An exoskeleton's leg cuffs float along a 25.4 mm tube. Each cuff's carrier, a block 40 mm high with a 40 mm bore, needs a sleeve that holds a plastic bearing liner, 35 mm outside, 25.7 mm inside and 45 mm long. Heights count from the carrier's middle. The liner runs from −24 to 21 mm; a spring below pushes it up with up to 70 N. A second spring, 33.5 mm across, presses down at 23 mm with as much. Inside it a guide fixed on the tube, 28 mm across, is the stop for the cuff's upward travel, and the sleeve must meet its lower end. A 10 mm bar fixed through the tube sticks out on both sides and moves between −18 and 12 mm relative to the carrier. The leg pushes sideways with up to 490 N. The sleeve must not slip down through the carrier, whose top is free. Ten a year.

The sleeve turns a soft liner into something that can be fixed in the carrier. It is turned from 6061 bar, 39.96 mm outside for retaining compound, with a 35 mm bore and a wall of about 2.5 mm.

An inner lip, 2 mm thick and open to 26.2 mm, does three jobs: the liner stops against its underside, the upper spring sits on its top, and it ends the upward travel. Above the carrier the sleeve grows to a 42 mm head. A groove under the head takes a 42 mm circlip, which rests on the carrier, so a failed bond cannot let the sleeve drop through.

Two slots, 12 mm wide and open below, pass the cross bar with 1 mm at each side. They end at 18 mm, 1 mm above the bar's highest position, and leave a closed ring above. The surface is anodised grey.

The model, in OpenSCAD:

```openscad
// Bush sleeve. Its lip holds the liner down, seats the upper spring, and ends the cuff's travel upward.

$fn = 96;

LEAD_IN = 0.5;
GLUE_PLAY = 0.04;
CARRIER_H = 40;
BUSH_D = 40;
BUSH_HEAD_D = 42;
BUSH_BORE = 35;
BUSH_Z = [-24, 28];
BUSH_GROOVE = [CARRIER_H / 2, CARRIER_H / 2 + 1.85];
CIRCLIP_BORE = 39.5;
LIP_D = 26.2;
LIP_Z = [21, 23];
KEY_Z = -3;
KEY_SLOT = 12;
SHANK_SLIDE = 15;

KEY_TOP = KEY_Z + SHANK_SLIDE;  // the highest that the key's axis comes in a carrier

// Open below; they clear the key by 1 mm a side.
module key_slots() {
    rotate([90, 0, 0])
        linear_extrude(2 * BUSH_D, center = true)
            hull()
                for (z = [KEY_TOP, 2 * BUSH_Z[0] - KEY_TOP])
                    translate([0, z]) circle(d = KEY_SLOT);
}

r = (BUSH_D - GLUE_PLAY) / 2;
bore = BUSH_BORE / 2;
head = BUSH_HEAD_D / 2;
groove = CIRCLIP_BORE / 2;

difference() {
    rotate_extrude()
        polygon([
            [bore, BUSH_Z[0] + LEAD_IN],
            [bore + LEAD_IN, BUSH_Z[0]],
            [r - LEAD_IN, BUSH_Z[0]],
            [r, BUSH_Z[0] + LEAD_IN],
            [r, BUSH_GROOVE[0]],
            [groove, BUSH_GROOVE[0]],
            [groove, BUSH_GROOVE[1]],
            [head, BUSH_GROOVE[1]],
            [head, BUSH_Z[1] - LEAD_IN],
            [head - LEAD_IN, BUSH_Z[1]],
            [bore + LEAD_IN, BUSH_Z[1]],
            [bore, BUSH_Z[1] - LEAD_IN],
            [bore, LIP_Z[1]],
            [LIP_D / 2, LIP_Z[1]],
            [LIP_D / 2, LIP_Z[0]],
            [bore, LIP_Z[0]]
        ]);
    key_slots();
}
```
